- Links two rods at a robot's elbow, so that the tool stays level. 300 a year.
- Datum: pivot axis, and the inner bearing's inner face. Angles rise from forward; depth is positive away from the arm.
- Pivot: two 25 × 47 × 12 mm ball bearings at depths 0 and 46, with a screwed cap outside.
- Rod eyes: 200 mm out at 157°, mid-plane at depth 16; 152 mm out at 42°, depth −34. Each takes an M16 screw from the arm's side; its mounting face lies 14 mm beyond the mid-plane.
- With the forearm 28° up, its buffer pushes back with about 21 kN at worst. In the forearm's frame its face is at x −65, y 60 to 110, depths 2 to 27.
- Rod pull in work: 1 kN. In the buffer's blow the rear rod alone keeps the crank from turning: at worst, with the lower arm at 126°, it pushes the rear eye in that direction with about 17 kN.
- A sensor 2 mm off a 44 mm radius, at depth 10, must see metal from 2° to 118°.

In work the rods pull lightly; the buffer's blow decides the material. Ductile iron yields before it cracks, and sand casting forms hub, plate, lug and cam together.

Hub and rod eyes are joined by a solid triangular plate, 22 mm thick. In the worst blow buffer and rear rod pull it outward with 28 kN, about 25 mm off its middle plane, which bends it with 0.7 kN m. An open triangle would be about 1 kg lighter, but its rear leg would be only some 22 mm square beside the lug, with 7 mm rounded edges, a section modulus of 1.4 cm³. If that leg took all this alone, bending and pull would make some 570 MPa, and the buffer would bend it in its own plane as well. EN-GJS-500-7 yields at 320 MPa. The solid plate is 78 mm wide beside the lug: the 0.7 kN m makes 110 MPa, 1.5 kN m in the plate's own plane 70 MPa and the pull 16 MPa, together under 200 MPa. The buffer lies 2 mm from the plate and bulges against it in that blow; the rest up to 320 MPa is kept for this push. The same blow puts about 29 kN on two bearings rated at 6.55 kN each at rest, so they are changed after it.

In work the rods load the plate lightly. They run 24 and 74 mm nearer the arm than its middle, and so bend and twist it more than they stretch it: 74 N m at the front boss for 1 kN, which is under 60 MPa even if a strip 22 mm wide took it all. The front boss reaches from the plate toward its rod's plane; the rear one stands out on the other side and gives its screw enough thread. Both mounting faces have Ø22 mm recesses for spacers, ahead of the M16 threads.

Both bearings sit in one Ø47 mm bore, cut from the outside in one set-up, so they line up. A 3 mm shoulder stops the inner one. The hub, about Ø70 mm, leaves room for four M4 cap screws.

The lug behind the plate has its face turned to lie flat on the buffer at 28°, and 3 mm radii at its root. The cam is a sector on the hub whose two ends mark the forearm's limits. Its draft takes 0.8 mm, or 1°, off each end at the sensor's depth, so the sector is drawn from 1° to 119° at the parting and leaves metal from 2° to 118° under the sensor.

The part in FreeCAD (millimetres):

```python
"""Bell crank. The origin lies on the pivot axis, x points forward and y up.
z, which names and comments here call depth, is the brief's depth + 134."""

import math

import FreeCAD as App
import Part
from FreeCAD import Vector


def polar(radius, angle, about=Vector(0, 0, 0)):
    return about + Vector(radius * math.cos(math.radians(angle)), radius * math.sin(math.radians(angle)), 0)


def circle_of(count, radius, first=0):
    return [polar(radius, first + 360 * k / count) for k in range(count)]


REAR_LEG, REAR_ANGLE = 200, 157
FRONT_LEG, FRONT_ANGLE = 152, 42
REAR_TIP, FRONT_TIP = polar(REAR_LEG, REAR_ANGLE), polar(FRONT_LEG, FRONT_ANGLE)
REAR_ROD_DEPTH, UPPER_ROD_DEPTH = 150, 100  # z of each rod's mid-plane
DRAFT = 1.5
LEAD = 0.5
PITCH = {3: 0.5, 4: 0.7, 5: 0.8, 6: 1, 8: 1.25, 10: 1.5, 12: 1.75, 16: 2, 20: 2.5, 24: 3}
TAP_DRILL = {3: 2.5, 4: 3.3, 5: 4.2, 6: 5, 8: 6.8, 10: 8.5, 12: 10.2, 16: 14, 20: 17.5, 24: 21}
POINT = 140
GATE_FLAT = 0.7  # a gate on a round side is milled off this deep
BALL_WIDTH = 21
ROD_SPACER = 3.5
SPACER_SEAT, ROD_SCREW_THREAD = (22, 4), 28.5  # each spacer sits in a counterbore
PIN_SEAT = BALL_WIDTH / 2 + ROD_SPACER  # from a rod's plane to the boss that carries its screw
FORE_RANGE, FORE_OVERRUN = (-85, 25), 3  # the forearm's angle above level, and how far past each end the cam reaches
FORE_STOP = FORE_RANGE[1] + FORE_OVERRUN
FORE_BAR_WIDE, FORE_BAR_HIGH = 25, 45  # the forearm's buffer
FORE_BAR_SEAT, FORE_BAR_DEPTH = -20, 148.5  # the x of its foot in the forearm's frame, and the z of its middle
SENSOR_DEPTH = 144  # the z of the axis of the sensor over the cam
CAM_R = 44
CRANK_DEPTH, CRANK_HALF, CRANK_HUB_R, CRANK_HUB, CRANK_TIP_R, CRANK_TIP_FACES = 174, 11, 35, (130, 194), 17, (205, 193)
CRANK_BEARING, CRANK_BEARINGS = (25, 47, 12), (134, 180)  # 6005-2RS
CRANK_CAP_SCREWS = circle_of(4, 29, 45)
CRANK_LUG = [(0, 59), (0, 121), (-32, 121), (-32, 103), (-5, 59)]  # behind the plate; from the buffer's face, along and above the forearm at its stop
CRANK_LUG_BACK, CRANK_LUG_SLOPE, CRANK_LUG_R = 138, 20, 3  # its depth at that face, how it falls away from the lower arm, and its corners' and root's radius
ORIGIN, X, Y, Z = Vector(0, 0, 0), Vector(1, 0, 0), Vector(0, 1, 0), Vector(0, 0, 1)


def turned(profile):
    """The solid that a closed (radius, z) profile sweeps about z."""
    points = [Vector(r, 0, z) for r, z in profile]
    return Part.Face(Part.makePolygon(points + points[:1])).revolve(ORIGIN, Z, 360)


def drill_point(d, angle=POINT):
    return d / 2 / math.tan(math.radians(angle / 2))


def drill_depth(size, depth):
    """How far the tap drill's full diameter goes for a blind thread."""
    return depth + 3 * PITCH[size]


def tapped(size, depth):
    """A blind tapped hole, its mouth at the origin."""
    core, end = TAP_DRILL[size] / 2, drill_depth(size, depth)
    return turned([(0, 0), (size / 2, 0), (size / 2, -depth), (core, -depth), (core, -end), (0, -end - drill_point(2 * core))])


def bored(d, depth, lead=LEAD):
    """A flat-bottomed bore with a lead-in, its mouth at the origin."""
    return turned([(0, 0), (d / 2 + lead, 0), (d / 2, -lead), (d / 2, -depth), (0, -depth)])


def disc(r, z0, z1):
    return Part.makeCylinder(r, abs(z1 - z0), Vector(0, 0, min(z0, z1)))


def rod_seat():
    """The counterbore for a rod's spacer, and the thread for its screw."""
    return disc(SPACER_SEAT[0] / 2, 0, -SPACER_SEAT[1]).fuse(tapped(16, ROD_SCREW_THREAD))


def drafted(outline, parting, height, angle=DRAFT, corner=0):
    """A polygon drawn up or down from the parting, where its corners have the given radius."""
    inset = abs(height) * math.tan(math.radians(angle))
    wide = Part.makePolygon(outline + outline[:1])
    if corner:
        core = wide.makeOffset2D(-corner, join=2).Wires[0]
        wide = core.makeOffset2D(corner).Wires[0]
        narrow = core.makeOffset2D(corner - inset).Wires[0]
    else:
        narrow = wide.makeOffset2D(-inset, join=2).Wires[0]
    return Part.makeLoft([wide.translated(Z * parting), narrow.translated(Z * (parting + height))], True, True)


def beyond(start, end):
    """A point 10 past the end of a line."""
    return end + (end - start).normalize() * 10


CRANK_TIPS = ((REAR_TIP, REAR_ROD_DEPTH + PIN_SEAT), (FRONT_TIP, UPPER_ROD_DEPTH + PIN_SEAT))
slope = math.tan(math.radians(DRAFT))


def crank_lug():
    """Its face lies flat on the forearm's buffer as the two meet."""
    lean = (CRANK_DEPTH - FORE_BAR_DEPTH - FORE_BAR_WIDE / 2) * slope
    lug = drafted([Vector(x, y, 0) for x, y in CRANK_LUG], CRANK_DEPTH, CRANK_LUG_BACK - CRANK_DEPTH, corner=CRANK_LUG_R)
    below = Part.makeBox(100, 200, 50, Vector(-60, 0, -50))
    below = below.rotated(ORIGIN, Y, CRANK_LUG_SLOPE).translated(Z * CRANK_LUG_BACK)
    lug = lug.cut(below)
    return lug.translated(X * (FORE_BAR_SEAT - FORE_BAR_HIGH + lean)).rotated(ORIGIN, Z, FORE_STOP)


def crank_plate():
    """The drafted plate, its legs hollowed along their lower sides."""
    bar = math.degrees(math.atan2(FRONT_TIP.y - REAR_TIP.y, FRONT_TIP.x - REAR_TIP.x))
    rear_low, rear_high = polar(12, REAR_ANGLE + 90, REAR_TIP), polar(11, bar + 90, REAR_TIP)
    front_high, front_low = polar(11, bar + 90, FRONT_TIP), polar(12, FRONT_ANGLE - 90, FRONT_TIP)
    hub_front, hub_rear = polar(23, FRONT_ANGLE - 90), polar(23, REAR_ANGLE + 90)
    # the corners beside the hollows stand proud, and the hollows trim them
    frame = [beyond(rear_high, rear_low), rear_high, front_high, beyond(front_high, front_low),
             beyond(hub_rear, hub_front), beyond(hub_front, hub_rear)]
    half = drafted(frame, 0, CRANK_HALF, 3)
    for arc in (Part.Circle(front_low, polar(12, FRONT_ANGLE - 90, polar(FRONT_LEG / 2, FRONT_ANGLE)), hub_front),
                Part.Circle(hub_rear, polar(11, REAR_ANGLE + 90, polar(REAR_LEG / 2, REAR_ANGLE)), rear_low)):
        wider = arc.Radius + CRANK_HALF * math.tan(math.radians(3))
        half = half.cut(Part.makeCone(arc.Radius, wider, CRANK_HALF, arc.Center))
    plate = half.fuse(half.mirror(ORIGIN, Z)).removeSplitter()  # solid: the buffer's blow would bend an open triangle's rear leg past its yield
    rounded = [e for e in plate.Edges if abs(abs(e.CenterOfMass.z) - CRANK_HALF) < 0.01 and e.Length > 50]
    return plate.makeFillet(7, rounded).translated(Z * CRANK_DEPTH)


def crank_casting():
    parts = []
    for r, at, back, face in ((CRANK_HUB_R, ORIGIN, CRANK_HUB[0], CRANK_HUB[1] + 2),
                              *((CRANK_TIP_R, tip, seat - 2, face) for (tip, seat), face in zip(CRANK_TIPS, CRANK_TIP_FACES))):
        boss = turned([(0, back), (r + 0.5 - (CRANK_DEPTH - back) * slope, back), (r + 0.5, CRANK_DEPTH),
                       (r + 0.5 - (face - CRANK_DEPTH) * slope, face), (0, face)])
        if r == CRANK_TIP_R:
            boss = boss.makeFillet(4, [e for e in boss.Edges if abs(e.CenterOfMass.z - face) < 0.01])
        parts.append(boss.translated(at))

    # cam for the limit sensor
    lean = math.degrees(math.asin((CRANK_DEPTH - SENSOR_DEPTH) * slope / CAM_R))  # what the draft takes off each end at the sensor's depth
    first, last = 90 + FORE_RANGE[0] - FORE_OVERRUN - lean, 90 + FORE_RANGE[1] + FORE_OVERRUN + lean
    sector = [ORIGIN] + [polar(3 * CAM_R, a) for a in (first, (first + last) / 2, last)]
    cam = drafted(sector, CRANK_DEPTH, CRANK_BEARINGS[0] - CRANK_DEPTH)
    parts.append(cam.common(Part.makeCone(CAM_R - (SENSOR_DEPTH - CRANK_HUB[0]) * slope,
                                          CAM_R + (CRANK_DEPTH - SENSOR_DEPTH) * slope,
                                          CRANK_DEPTH - CRANK_HUB[0], Vector(0, 0, CRANK_HUB[0]))))
    casting = crank_plate()
    for part in parts:
        casting = casting.fuse(part).removeSplitter()

    # the lug's root is where its sides run into the plate
    lug = crank_lug()
    outlines = Part.makeCompound(casting.Edges + lug.Edges)
    casting = casting.fuse(lug).removeSplitter()
    root = []
    for e in casting.Edges:
        middle = Part.Vertex(e.valueAt((e.FirstParameter + e.LastParameter) / 2))
        if middle.distToShape(outlines)[0] > 0.001:
            root.append(e)
    return casting.makeFillet(CRANK_LUG_R, root)


crank = crank_casting()
gate = CRANK_HUB_R + 0.5 - GATE_FLAT
crank = crank.cut(Part.makeBox(100, 10, 100, Vector(-50, -gate - 10, 120)))

for cutter in (disc(CRANK_HUB_R + 2, 0, 3),
               bored(CRANK_BEARING[1], CRANK_HUB[1] - CRANK_BEARINGS[0]),
               disc(CRANK_BEARING[1] / 2 - 3, 0, CRANK_HUB[0] - CRANK_HUB[1])):
    crank = crank.cut(cutter.translated(Z * CRANK_HUB[1]))
for screw in CRANK_CAP_SCREWS:
    crank = crank.cut(tapped(4, 10).translated(screw + Z * CRANK_HUB[1]))
for tip, seat in CRANK_TIPS:
    for cutter in (disc(CRANK_TIP_R + 2, 0, 3), rod_seat()):
        crank = crank.cut(cutter.rotated(ORIGIN, X, 180).translated(tip + Z * seat))

result = crank.removeSplitter()
Part.show(result)
```
